This closes the leg side of the shell round a right knee drive and the shank below it. From the knee axis and the outer face of the 12 mm thigh bar, the shell's open face lies 21.5 mm inward; it is 120 mm across at the knee and narrows to 70 mm at 229 mm down, with M3 inserts 58, 104 and 205 mm down, 6.5 mm inside each edge. The bar leaves through a gap in the shell's head, from 100° forward to 134° rearward of straight up. Four 8 mm spacers pass at 176 and 204 mm, 20 mm either side. A loop of 6 mm rod, legs 36 mm apart, and a sliding 4 mm cable leave at the lower end, 14 mm inward, through a notch 50 mm wide in the shell, which this part closes round them. A 6 mm loom must stay off an encoder board 25 to 67 mm down, ±19 mm, 14 mm inward. It meets knocks and damp wiping; 50 a year.

At 50 a year a mould doesn't pay, so this is printed in PA12 powder, sanded and painted. The plate is 2.5 mm thick and follows the shell's outline, with six countersunk M3 screws so that nothing catches on the wearer's leg.

Where the shell is open for the bar, the cover grows a rim 8 mm high. It stops 1.5 mm short of the bar's inner face, so on this side only the bar's own path stays open. Inside, a fence 1.5 mm thick guides the loom round the encoder board.

The lower end is a block 13.5 mm high with two 6.8 mm sockets, 10 mm deep, for gluing in the rod loop. Two ribs behind it spread knocks on the loop into the plate. Between the sockets a 6 mm hole lets the cable slide, and a 3.6 mm slit lets it be pressed in sideways. Holes of 8.8 mm clear the spacers, so their load bypasses the plastic.

The model, in build123d:

```python
"""Right shank cover."""

import math
from build123d import *

UP, DOWN = (Align.CENTER, Align.CENTER, Align.MIN), (Align.CENTER, Align.CENTER, Align.MAX)
CLEAR = {2: 2.4, 2.5: 2.9, 3: 3.4, 4: 4.5, 5: 5.5, 6: 6.6, 8: 9}
SUNK = 2.24  # head of a countersunk screw over its thread, ISO 10642
WALL = 2.5
BAR_T = 12
NUT_W = 22
GUIDE_Y = {"thigh": 26, "shank": 20}
CUFF_X = {"thigh": (236, 264), "shank": (176, 204)}
FENCE, FENCE_T, FENCE_TOP = [(23, 13), (41, 22.5), (68, 16.5)], 1.5, -13  # on the inner cover: it keeps the loom off the encoder's read head
HEAD_R = 60
COVER_Z = -24
BASE_Z = -21.5
FORM = {"thigh": (289, 38, 68, 32), "shank": (229, 35, 70, 40)}  # length, half width at the end, height at the head and at the end
SLOT_ENDS = {"thigh": (130, 77), "shank": (100, 134)}  # degrees from the top, front and rear; the hip's runs further forward, for 108 degrees of flexion
SLOT_Z = (-13.5, 1.5)
MOUTH = {"thigh": (46, 10), "shank": (50, 23)}  # width and top of the notch in the lower end
COVER_X, COVER_INSET = {"thigh": (58, 110, 185), "shank": (58, 104, 205)}, 6.5
LOOP_ROD = 6
LOOP_W = 36
LOOP_X = 219
LOOP_Z = -14
LOOP_RIB = (36, 11, 11)  # length, place and height of the ribs behind its sockets


def polar(r, angle):
    return r * math.cos(math.radians(angle)), r * math.sin(math.radians(angle))


def both_sides(half):
    """A symmetric outline from its half at positive second coordinate."""
    return [*half, *((a, -b) for a, b in reversed(half))]


def flat(points, plane=Plane.XY, radius=0):
    with BuildSketch(plane) as sketch:
        with BuildLine():
            Polyline(points, close=True)
        make_face()
        if radius:
            fillet(sketch.vertices(), radius)
    return sketch.sketch


def fan(start, end, reach=300):
    """A sector about the origin between two angles."""
    return [(0, 0), *(polar(reach, start + (end - start) * k / 6) for k in range(7))]


def at_level(points, z):
    return Locations(*[(x, y, z) for x, y in points])


def facing(point, way):
    """A place whose Z points along way."""
    return Plane(point, z_dir=way).location


def bore(d, depth):
    Cylinder(d / 2, depth, align=DOWN, mode=Mode.SUBTRACT)


def countersunk(d, depth):
    bore(CLEAR[d], depth)
    Cone(CLEAR[d] / 2, SUNK * d / 2, (SUNK * d - CLEAR[d]) / 2, align=DOWN, mode=Mode.SUBTRACT)


def block(x, y, z, mode=Mode.ADD):
    with Locations((sum(x) / 2, sum(y) / 2, sum(z) / 2)):
        Box(abs(x[1] - x[0]), abs(y[1] - y[0]), abs(z[1] - z[0]), mode=mode)


def pairs(xs, y):
    return [(x, s * y) for x in xs for s in (1, -1)]


def half_width(link, x):
    length, tail = FORM[link][:2]
    return HEAD_R + (tail - HEAD_R) * x / length


def cover_screws(link):
    return [(x, s * (half_width(link, x) - COVER_INSET)) for x in COVER_X[link] for s in (1, -1)]


def slot_fan(link, less=0):
    front, rear = SLOT_ENDS[link]
    return fan(180 - rear + less, 180 + front - less)


def teardrop(link, inset, z):
    length = FORM[link][0]
    with BuildSketch(Plane.XY.offset(z)) as plan:
        with BuildLine():
            Polyline(both_sides([(0, HEAD_R - inset), (length - inset, half_width(link, length - inset) - inset)]))
            CenterArc((0, 0), HEAD_R - inset, 90, 180)
        make_face()
    return plan.sketch


SPACER_D = 8


def inner_cover(link):
    """A left cover, with the rim that closes the head beside the bar's slot."""
    length, mouth = FORM[link][0], MOUTH[link][0] / 2 - 0.3
    with BuildPart() as cover:
        loft([teardrop(link, 0.8, COVER_Z), teardrop(link, 0, COVER_Z + 0.8), teardrop(link, 0, BASE_Z)], ruled=True)
        with BuildSketch(Plane.XY.offset(BASE_Z)):
            add(teardrop(link, 0, 0))
            add(teardrop(link, WALL, 0), mode=Mode.SUBTRACT)
            add(flat(slot_fan(link, 0.3)), mode=Mode.INTERSECT)
        extrude(amount=SLOT_Z[0] - BASE_Z, dir=(0, 0, 1))
        with BuildSketch(Plane.XY.offset(BASE_Z)):
            add(flat(both_sides(FENCE)[::-1], radius=3))
            offset(amount=-FENCE_T, mode=Mode.SUBTRACT)
            with Locations((FENCE[-1][0], 0)):
                Rectangle(8, HEAD_R, mode=Mode.SUBTRACT)
        extrude(amount=FENCE_TOP - BASE_Z, dir=(0, 0, 1))
        if link == "thigh":
            for s in (1, -1):  # the lock's spring passes between them
                block((length - WALL, length), (s * (NUT_W / 2 + 1), s * mouth), (BASE_Z, -BAR_T))
        else:
            block((LOOP_X - 2, length), (-mouth, mouth), (BASE_Z, -8))
            with Locations(*[facing((length, s * LOOP_W / 2, LOOP_Z), (1, 0, 0)) for s in (1, -1)]):
                bore(LOOP_ROD + 0.8, length - LOOP_X)
            with Locations(facing((length, 0, LOOP_Z), (1, 0, 0))):
                bore(6, 20)  # the foot's lead slides here
            block((LOOP_X - 3, length), (-1.8, 1.8), (LOOP_Z, 0), Mode.SUBTRACT)  # and is pressed in through this slit
            with at_level(pairs([LOOP_X - LOOP_RIB[0] / 2], LOOP_RIB[1]), BASE_Z):
                Box(LOOP_RIB[0], WALL, LOOP_RIB[2], align=UP)
        with Locations(*[facing((x, y, COVER_Z), (0, 0, -1)) for x, y in cover_screws(link)]):
            countersunk(3, WALL)
        with at_level(pairs(CUFF_X[link], GUIDE_Y[link]), BASE_Z):
            bore(SPACER_D + 0.8, WALL)
    return cover.part


part = inner_cover("shank")
plane = Plane.XZ

with BuildPart() as other:
    add(part)
    mirror(about=plane, mode=Mode.REPLACE)

result = other.part
```
